The chest frame of our humanoid has a front and a rear wall 70 mm apart, with blocks between them. Design the rear wall; 100 a year.

Places are x from the middle, plus to the robot's left, and height above the top of its stand's plate, which lies 2 mm below the soles. M4 screws go into the blocks at ±34 and ±52, 1149 (waist); ±48, 1327.5 (neck); ±75.6, 1314.7 and ±106.7, 1283.6 (shoulders, 54 N m peak each).

The 3.8 kg battery hangs behind on four M5 screws at ±70, 1165 and 1250. A circuit board sits inside on M3 at ±55, 1204 and 1260. A radio receiver sits outside on M3 at -55 and -21, 1279. The back shell takes M3 at ±72, 1104 and ±23, 1296.

Leads cross the wall near ±74, 1215, and at 21 to 31, 1279. The waist drive comes up in the middle below 1144.

All these fixings lie in one plane, so the wall is a flat sheet. I use 6061 aluminium, 3.04 mm thick, laser-cut in one pass, tumbled, tapped and anodised. With the front wall 70 mm away it works as one flange of a box, and thin sheet is stiff enough there.

The outline follows the load: from the waist block up to the neck, with a slanting notch on each side, 60 mm wide, that leaves the shoulder block bare but for its inner 13 mm, where its two screws sit. Two narrow legs run down to 1097 mm for the shell's lower screws and leave the middle open for the waist drive.

The M3 screws thread into the sheet itself, where 3 mm gives six turns. This saves ten nuts, some of them out of reach behind the battery. The model draws these ten holes at the thread's full 3 mm; the laser must cut them at 2.5 mm, to leave metal for the tap. M4 and M5 screws pass through clear holes.

Two 20 × 50 mm windows at ±72 let the battery's leads through, and a 28 × 14 mm slot takes those of the stop circuit. A 64 × 84 mm opening in the middle saves 44 g.

The model, in CadQuery:

```python
"""Back plate."""

import math
import cadquery as cq

CROSS_DROP = 14  # from a roll axis to its pitch axis, at hips and waist
WAIST_Z = 1033  # roll axis
SHOULDER_X, SHOULDER_Z, SHOULDER_RISE = 152, 1360, 45  # the pitch axis rises outward
NECK_YAW_Z = 1353
CLEARANCE = {2: 2.4, 2.5: 2.9, 3: 3.4, 4: 4.5, 5: 5.5, 6: 6.6, 8: 9}  # ISO 273

# where a link's ring bears: output bearing, flexspline cup, flange
A_SEAT = 8 + 9.5 + 2.5
D_SEAT = 11 + 17 + 3
SHEET = 3.04
WAIST_REACH = 66
CHEST_Z = WAIST_Z + CROSS_DROP + WAIST_REACH + D_SEAT
CHEST_DEPTH = 70
BASE_T = 10
CHEST_SCREWS = [(-72, 1104), (72, 1104), (-23, 1296), (23, 1296)]
BATTERY_FEET = [(x, z) for x in (-70, 70) for z in (1165, 1250)]
POWER_Z = 1232
POWER_HOLES = (110, 56)
RECEIVER_AT, STOP_WAY = (-38, 1279), (26, 1279)  # the radio stop, and the slot for its lead
NECK_MOUNT = (146, 10)
SHOULDER_REACH = 43
MOUNT_W = 58
MOUNT_Z = (9, 49)
MOUNT_SCREWS = (22, 43)


def grid(wide, long):
    return [(x * wide / 2, y * long / 2) for x in (-1, 1) for y in (-1, 1)]


def mirrored(half):
    return [*half, *[(-x, y) for x, y in half[::-1] if x]]


COLLAR_Z = NECK_YAW_Z - A_SEAT
POWER_POINTS = [(x, POWER_Z + z) for x, z in grid(*POWER_HOLES)]
RECEIVER_POINTS = [(RECEIVER_AT[0] + x, RECEIVER_AT[1]) for x in (-17, 17)]


def on_mount(across, along):
    """x and z in the chest of a point on the left shoulder mount."""
    tilt = math.radians(90 - SHOULDER_RISE)
    reach = SHOULDER_REACH + along
    return (SHOULDER_X + across * math.cos(tilt) - reach * math.sin(tilt),
            SHOULDER_Z - across * math.sin(tilt) - reach * math.cos(tilt))


BASE_POINTS = [(x, CHEST_Z + BASE_T / 2) for x in (-52, -34, 34, 52)]
NECK_POINTS = [(x, COLLAR_Z - NECK_MOUNT[1] / 2 - 0.5) for x in (-48, 48)]
MOUNT_POINTS = [(way * MOUNT_SCREWS[0], MOUNT_SCREWS[1]) for way in (-1, 1)]
PLATE_POINTS = BASE_POINTS + NECK_POINTS + mirrored([on_mount(*p) for p in MOUNT_POINTS])

edge, lap = MOUNT_W / 2 + 1, MOUNT_SCREWS[1] - 7
outline = mirrored([(24, CHEST_Z), (58, 1134), (64, 1097), (80, 1097), (92, 1190), (112, 1240), on_mount(edge + 10, MOUNT_Z[0]), on_mount(edge, MOUNT_Z[0]), on_mount(edge, lap),
                    on_mount(-edge, lap), on_mount(-edge, 18), (74, 1346), (56, COLLAR_Z - 0.3)])

# the plate's inner face; the sheet lies behind it
inner = (0, CHEST_DEPTH / 2, 0)
middle_window = cq.Workplane("XZ", origin=inner).center(0, 1213).rect(64, 84).extrude(-SHEET).edges("|Y").fillet(8)
side_windows = cq.Workplane("XZ", origin=inner).pushPoints([(-72, 1210), (72, 1210)]).rect(20, 50).extrude(-SHEET).edges("|Y").fillet(8)

plate = (
    cq.Workplane("XZ", origin=inner)
    .polyline(outline).close()
    .extrude(-SHEET)
    .edges("|Y").fillet(3)
    .cut(middle_window)
    .cut(side_windows)
    .pushPoints([STOP_WAY]).slot2D(28, 14).cutBlind(-SHEET)
    .pushPoints(PLATE_POINTS).hole(CLEARANCE[4])
    .pushPoints(CHEST_SCREWS + POWER_POINTS + RECEIVER_POINTS).hole(3)
    .pushPoints(BATTERY_FEET).hole(CLEARANCE[5])
)

result = plate
```
